A steel cooking drum, 256 mm outside with a 2.5 mm wall, needs a running track at its mouth. It turns at up to 45 rpm and 280 °C on two rollers, 28 mm in diameter and 8 wide, whose axes lie 145 from the drum's axis and whose front faces are 8 behind the mouth; each presses with about 100 N. To free the drum, the cook pushes it in by 6 and then draws it out forward. A fixed ring of 259 bore begins 30 behind the mouth; off its rollers the drum sinks 1.5 onto that ring, and has to climb back onto the rollers when it is pushed home. The drum is oiled and burnt in like a wok. 600 a year.

The rollers' place fixes the track's radius: 145 − 14 = 131 mm, so the ring is 3 mm thick on a 128 mm drum. It is S235, which welds to the drum, grows with it in the heat, and takes the same seasoning. A laser-cut strip is rolled and welded at its seam, which wastes far less metal than turning a ring from solid.

It is 24 mm wide. The rollers run 8 to 16 mm from its rear edge, and 14 to 22 mm when the drum is pushed in, so they stay on the flat part throughout.

The rear 6 mm are turned to a ramp that rises 2.2 mm. It makes good the 1.5 mm by which the drum has sunk, and lifts it onto the rollers as it goes home. The ramp's thin end has a radius of 128.8 mm. With the drum pushed in it just reaches the fixed ring, and clears the 129.5 mm bore by 0.7 mm.

The part in build123d (millimetres):

```python
"""Rim ring. z = 0 is its rear edge, and the drum's mouth is at z = 24."""

from math import radians, tan
from build123d import *

DRUM_R = 128
RIM_T, RIM_W, RIM_RAMP = 3, 24, (2.2, 6)  # the ramp lifts the ring onto the rollers; its rise and length


def rounded_line(corners, radii):
    """The straights and arcs through corners; each inner corner has its radius."""
    edges, here = [], corners[0]
    for before, corner, after, radius in zip(corners, corners[1:], corners[2:], radii):
        come, go = (corner - before).normalized(), (after - corner).normalized()
        back = radius * tan(radians(come.get_angle(go)) / 2)
        edges.append(Edge.make_line(here, corner - come * back))
        here = corner + go * back
        if radius:
            edges.append(Edge.make_tangent_arc(corner - come * back, come, here))
    return edges + [Edge.make_line(here, corners[-1])]


def outline(corners, plane=Plane.XY):
    """A closed outline through corners (u, v) or (u, v, radius); the first corner is sharp."""
    points = [Vector(*c[:2]) for c in corners]
    return plane * Face(Wire(rounded_line(points + points[:1], [c[2] if len(c) > 2 else 0 for c in corners[1:]])))


def half_section(corners):
    """Half the section of a round piece, from corners (radius, z)."""
    return outline(corners, Plane.XZ)


RIM_RING = [(DRUM_R + RIM_T - RIM_RAMP[0], 0), (DRUM_R + RIM_T, RIM_RAMP[1]), (DRUM_R + RIM_T, RIM_W)]

with BuildPart() as ring:
    revolve(half_section([(DRUM_R, 0), *RIM_RING, (DRUM_R, RIM_W)]), Axis.Z)

result = ring.part
```
